- Three million a year: the sheet that builds up a servo motor's rotor core, in two equal packs on one shaft.
- Shaft: knurled seat, 16 mm; the core passes on up to 1.92 N m.
- Magnets: ten round each pack, bonded at 14.5 mm radius, each 32.4° wide and 1 mm thick at its edges. The sheet must place them evenly.
- The two rows must stand 3° apart. One die must serve both packs. The press places each pack by the same two 2.5 mm pins, opposite each other at 11.3 mm radius.
- Sheets must hold together as a pack without glue or welds.
- Top speed 5000 rpm, about 100 °C.

The sheet is stamped from coated M400-50A, 0.5 mm thick, in a progressive die that also stacks it.

Its outside is a 29 mm circle with ten small ribs. The magnets leave 3.6° between them, 0.9 mm at that radius, so a rib of 0.8 mm places each one with about 0.05 mm to spare. It stands 0.7 mm high, below the magnet's 1 mm edge.

The bore is 15.96 mm, a press fit on the shaft.

Four half-sheared pegs, 1.2 mm across and 0.25 mm high, press into pits in the next sheet and hold the pack together.

The two pin holes are turned 1.5° from the line of the ribs. Turn a pack over on the same pins and its ribs lie 1.5° the other way, which makes the 3° between the rows with one die. The holes leave about 2 mm of steel to the bore and to the outside.

CAD program (build123d, mm):

```python
"""Rotor lamination."""

from math import cos, radians, sin
from build123d import *

CORE_SEAT_D = 16
SHEET_T = 0.5
INTERLOCK_D, INTERLOCK_H, INTERLOCK_GRIP = 1.2, 0.25, 0.02  # half-sheared pegs, by which the die stacks the sheets into packs
POLES, ROW_SKEW, CORE_D, CORE_GRIP = 10, 3, 29, 0.04
CORE_RIB_W, CORE_RIB_H = 0.8, 0.7
INDEX_R, INDEX_D = 11.3, 2.5  # circle of the interlocks, and of two holes for the pins of the press
FOOT = (Align.CENTER, Align.CENTER, Align.MIN)


def turned(point, degrees):
    """A point in the plane, turned about the origin."""
    c, s = cos(radians(degrees)), sin(radians(degrees))
    return point[0] * c - point[1] * s, point[0] * s + point[1] * c


def around(point, count, start=0):
    """Evenly spaced places round the axis."""
    return [turned(point, start + k * 360 / count) for k in range(count)]


ROTOR_INTERLOCKS, INDEX_HOLES = around((INDEX_R, 0), 4, 45), around((INDEX_R, 0), 2, -ROW_SKEW / 2)


def rotor_outline():
    """A disc with ten ribs, which place the magnets."""
    with BuildSketch() as outline:
        Circle(CORE_D / 2)
        with PolarLocations(CORE_D / 2, POLES, 90 + 180 / POLES):
            RectangleRounded(2 * CORE_RIB_H, CORE_RIB_W, 0.25)
    return outline.sketch


def rotor_sheet():
    """The index holes lie half the skew off the ribs: on the same two pins, a pack that is turned over stands the whole skew from the other."""
    with BuildSketch() as sheet:
        add(rotor_outline())
        Circle((CORE_SEAT_D - CORE_GRIP) / 2, mode=Mode.SUBTRACT)
        with Locations(*INDEX_HOLES):
            Circle(INDEX_D / 2, mode=Mode.SUBTRACT)
    return sheet.sketch


sketch = rotor_sheet()
places = ROTOR_INTERLOCKS
pierced = False

with BuildPart() as sheet:
    extrude(sketch, SHEET_T)
    with Locations(*places):
        Cylinder((INTERLOCK_D - INTERLOCK_GRIP) / 2, SHEET_T if pierced else INTERLOCK_H, align=FOOT, mode=Mode.SUBTRACT)
    if not pierced:
        with Locations(*[(x, y, SHEET_T) for x, y in places]):
            Cylinder(INTERLOCK_D / 2, INTERLOCK_H, align=FOOT)

result = sheet.part
```
